This part holds gear, motor and brake in line in a robot joint. We need 3,000 a year.

Datum: the rear face of the gear's fixed ring; minus is rearward.

- Gear housing: bore 85 H6, reaching to −2; twelve M4 clamp screws on a 75 mm circle.
- Shaft seal 37 × 4, rear face at −1.
- The gear's wave generator, which turns with the rotor: rear face at +1, with a recess round the seal, 40.8 mm across and reaching to +3.5.
- Rotor bearing 42 × 7, front face at −2; it takes thrust both ways.
- Stator 70 × 22, front at −13.5, with 5 mm winding heads.
- Brake flange, 71 mm, front at −41.5, held by three radial M2.5 screws at −45.
- End cap, 71 mm, front at −61.5.
- Arm link: bore 76 H7, face at −15.5, twelve M4 on an 84 mm circle, one 3 mm dowel. Ahead of that face there is room for 93 mm.

Peak torque from gear to link is 200 N m. The gear tolerates very little run-out, and the motor's heat must get out.

Run-out decides the process. I turn the housing from 6061 and cut the 84.99 mm spigot, its face, the bearing's seat and the stator's seat in one chucking, gripped by a stub of spare bar at the front. Aluminium also leads the stator's heat into the link.

A 91 mm collar behind the spigot carries the torque. It is tapped from the front for the gear's screws, and from the rear for the link's, 15° apart so that enough metal stays between the threads. At 4 kN a screw, the link joint grips 12 × 4,000 × 0.15 × 0.042 = 302 N m, against 200.

The barrel behind is 75.97 mm across and leaves a 3 mm wall over the stator. Toward the end cap it steps down to a 2 mm wall.

The bearing's seat is 42.02 mm, which leaves a bond line that holds thrust both ways. A step from 70 to 71 mm stops the brake flange, and three countersunk radial holes take its screws.

The model, in FreeCAD:

```python
"""Large motor housing. Takes the stator, the end cap, the shaft seal, and the front rotor bearing, which is bonded in and holds the wave generator's thrust both ways.

z = 0 is the joint's output face and +z is forward; the brief's datum, the rear face of the gear's fixed ring, lies at z = -50.3.
"""

import math
import FreeCAD as App
import Part
from FreeCAD import Vector

HERE = App.Rotation()
TO_X = App.Rotation(Vector(0, 1, 0), 90)
DOWN = App.Rotation(Vector(1, 0, 0), 180)
SNUG = 0.01
PLAY = 0.03
LEAD = 0.5  # lead-in chamfers
STEP_PCD = 84
STEP_N = 12
STEP_CLOCK = 15
REAR_T = 7
REAR_SCREWS = [90, 210, 330]
END_PILOT = 4
PIN_D, PIN_L = 3, 10  # dowels that clock joints and flanges
PIN_FIT = 0.02
RACE_GLUE = 0.02
EDGE = 0.3

stator_d, room, coil, barrel_d = 70, 22, 5, 76
ball_od, ball_w = 42, 7
brake_h = 13
seal_d, seal_w = 37, 4
ring_h = 18.5
spline_d, spline_w = 85, 10
bolt_pcd, bolt_n, bolt_m = 75, 12, 4
cup = 21.8
collar_d, step, setback, stack = 91, 15.5, 2, 22

seat_z = -ring_h - cup  # the circular spline's two faces
spline_z = seat_z - spline_w
front_z = spline_z - setback  # the front rotor bearing's front face
seal_z = front_z + 1 + seal_w  # the shaft seal's front face
stack_z = front_z - ball_w - 4.5  # the stator's shoulder
rear_z = stack_z - room - coil - 1  # the rear flange's two faces
brake_z = rear_z - REAR_T
coder_z = brake_z - brake_h
step_z = spline_z - step
brake_d = stator_d + 1

PITCH = {4: 0.7}
CLEAR = {2.5: 2.9}
SUNK_HEAD = 2.24


def chamfered(points):
    """The corners of an outline; a negative third number breaks that corner."""
    out = []
    for k, p in enumerate(points):
        if len(p) == 3:
            for q in (points[k - 1], points[(k + 1) % len(points)]):
                share = -p[2] / math.dist(p[:2], q[:2])
                out.append((p[0] + (q[0] - p[0]) * share, p[1] + (q[1] - p[1]) * share))
        else:
            out.append(p)
    return out


def spin(points):
    """Revolves half a section, given as (r, z) corners, about z."""
    corners = [Vector(r, 0, z) for r, z in chamfered(points)]
    face = Part.Face(Part.makePolygon(corners + corners[:1]))
    return face.revolve(Vector(0, 0, 0), Vector(0, 0, 1), 360)


def circle_of(pcd, angles, z=0.0, turn=HERE):
    """Places on a circle; angles is a list, or (count, first angle)."""
    if isinstance(angles, tuple):
        angles = [angles[1] + 360 * k / angles[0] for k in range(angles[0])]
    return [App.Placement(Vector(0, 0, 0), App.Rotation(Vector(0, 0, 1), a)) * App.Placement(Vector(pcd / 2, 0, z), turn) for a in angles]


def drilled(places, points):
    """Cutters that go from each place down its -z."""
    cutter = spin(points)
    return [cutter.transformed(place.toMatrix()) for place in places]


def blind(places, d, core_d, depth, drill_depth):
    """Blind holes, finished to d over depth; the drill goes to drill_depth at its full diameter."""
    r, core, top = d / 2, core_d / 2, 0.2
    return drilled(places, [(0, top), (r, top), (r, -depth), (core, -depth), (core, -drill_depth), (0, -drill_depth - 0.6 * core)])


def tapped(places, m, depth):
    return blind(places, m, round(m - PITCH[m] + 0.001, 1), depth, depth + 1.5 * PITCH[m] + 0.2)


def pin_seat(places, depth):
    """Grips a dowel."""
    d = PIN_D - PIN_FIT
    return blind(places, d, round(d - 0.2, 1), depth, depth + 0.8)


def sunk(places, d, depth, sink, above):
    """Countersunk through holes. sink: d of the countersink. above: how far metal stands over the place."""
    r, top = d / 2, above + 0.2
    return drilled(places, [(0, top), (sink / 2 + top, top), (r, r - sink / 2), (r, -depth - 0.3), (0, -depth - 0.3)])


spigot, barrel, race, seal = (spline_d - SNUG) / 2, (barrel_d - PLAY) / 2, (ball_od + RACE_GLUE) / 2, seal_d / 2
neck, tail, end, wall = spline_z - 2.5, brake_z - 1.5, coder_z - END_PILOT, stack_z + coil + 0.5
nose = [(seal - 1, front_z), (seal - 1, front_z + 1), (seal, front_z + 1), (seal, seal_z, -EDGE), (seal + 1.5, seal_z, -EDGE), (seal + 1.5, spline_z)]
collar = [(collar_d / 2, neck, -EDGE), (collar_d / 2, step_z, -EDGE), (barrel, step_z)]
section = [
    *nose, (spigot, spline_z, -EDGE), (spigot, neck), *collar,
    (barrel, tail), (barrel - 0.5, tail - 1), (barrel - 0.5, end, -LEAD),
    (brake_d / 2, end, -LEAD), (brake_d / 2, rear_z), (stator_d / 2, rear_z),
    (stator_d / 2, stack_z), (stator_d / 2 - 1, stack_z), (stator_d / 2 - 1, wall),
    (race, wall, -LEAD), (race, front_z),
]

rear_screws = circle_of(barrel_d - 0.4, REAR_SCREWS, rear_z - REAR_T / 2, turn=TO_X)
holes = [
    *tapped(circle_of(bolt_pcd, (bolt_n, 0), spline_z), bolt_m, 8.5),
    *tapped(circle_of(STEP_PCD, (STEP_N, STEP_CLOCK), step_z, turn=DOWN), 4, 7.2),
    *pin_seat(circle_of(STEP_PCD, [0], step_z, turn=DOWN), PIN_L / 2),
    *sunk(rear_screws, CLEAR[2.5], 2.5, sink=2.5 * SUNK_HEAD, above=0.2),
]

result = spin(section).cut(holes)
Part.show(result)
```
